- Distributes one phase of a 400 V supply, 91 A, to three breakers, a meter tap and a surge arrester.
- Three lie one above the other, 50 mm apart, each on two insulators with M6 screws at ±264 mm from the middle.
- Supply: an M8 bolt from a riser at +85, +160 or +235 mm, depending on the phase.
- Outlets: M6 cable lugs, fitted from the front with no access behind. Breaker poles are at -220, -195, -170, -115, -90, -65, -10, +15 and +40 mm, the taps at +122 and +198 mm. Each phase uses its own choice of these.
- At most 2.5 A/mm². Short circuit 2.3 kA.
- 600 a year.

All three phases get the same bar, with every riser and outlet position drilled. Eight unused holes in each cost less than three part numbers.

The bar is sawn from copper flat, 19.05 x 6.35 mm, 550 mm long. At its weakest, beside a 9 mm riser hole, 64 mm² remain, so 91 A makes 1.4 A/mm².

Thickness is set by the threads. Lugs must be bolted from the front alone, so the bar itself is tapped M6, and 6.35 mm gives about one diameter of thread. The two end holes are 6.6 mm, clear for the M6 screws into the insulators.

With 50 mm between centres, 31 mm of air stays between neighbouring bars. A peak of about 3.9 kA pushes them apart with some 32 N over the span, which a bar standing 19 mm deep hardly feels.

CAD program (CadQuery, mm):

```python
"""Busbar."""

import cadquery as cq

IN = 25.4
PL6 = 6.35
METRIC = {
    5: (8, 3.5, 4.7, 5.3, 10, 1, 5.5),
    6: (10, 4, 5.2, 6.4, 12, 1.6, 6.6),
    8: (13, 5.3, 6.8, 8.4, 16, 1.6, 9),
    10: (16, 6.4, 8.4, 10.5, 20, 2, 11),
    12: (18, 7.5, 10.8, 13, 24, 2.5, 13.5),
    16: (24, 10, 14.8, 17, 30, 3, 17),
}
CLEAR = {d: row[6] for d, row in METRIC.items()}
RISER_US = (85, 160, 235)
BUSBAR_W = 0.75 * IN
BUSBAR_L = 550
BUSBAR_SUPPORT_U = 264
BREAKER_US = (-195, -90, 15)
BREAKER_POLE = 25
FEEDER_US = [u + k * BREAKER_POLE for u in BREAKER_US for k in (-1, 0, 1)]
METER_TAP_U, SURGE_TAP_U = 122, 198


def flat_bar(w, t, length, *holes):
    """Flat bar along x, lying on z = 0; holes: (diameter, places along it)."""
    bar = cq.Workplane("XY").box(length, w, t, centered=(True, True, False))
    for d, places in holes:
        bar = (
            bar.faces(">Z")
            .workplane(origin=(0, 0, t))
            .pushPoints([(x, 0) for x in places])
            .hole(d)
        )
    return bar


result = flat_bar(
    BUSBAR_W,
    PL6,
    BUSBAR_L,
    (CLEAR[6], (-BUSBAR_SUPPORT_U, BUSBAR_SUPPORT_U)),
    (CLEAR[8], RISER_US),
    (6, [*FEEDER_US, METER_TAP_U, SURGE_TAP_U]),
)
```
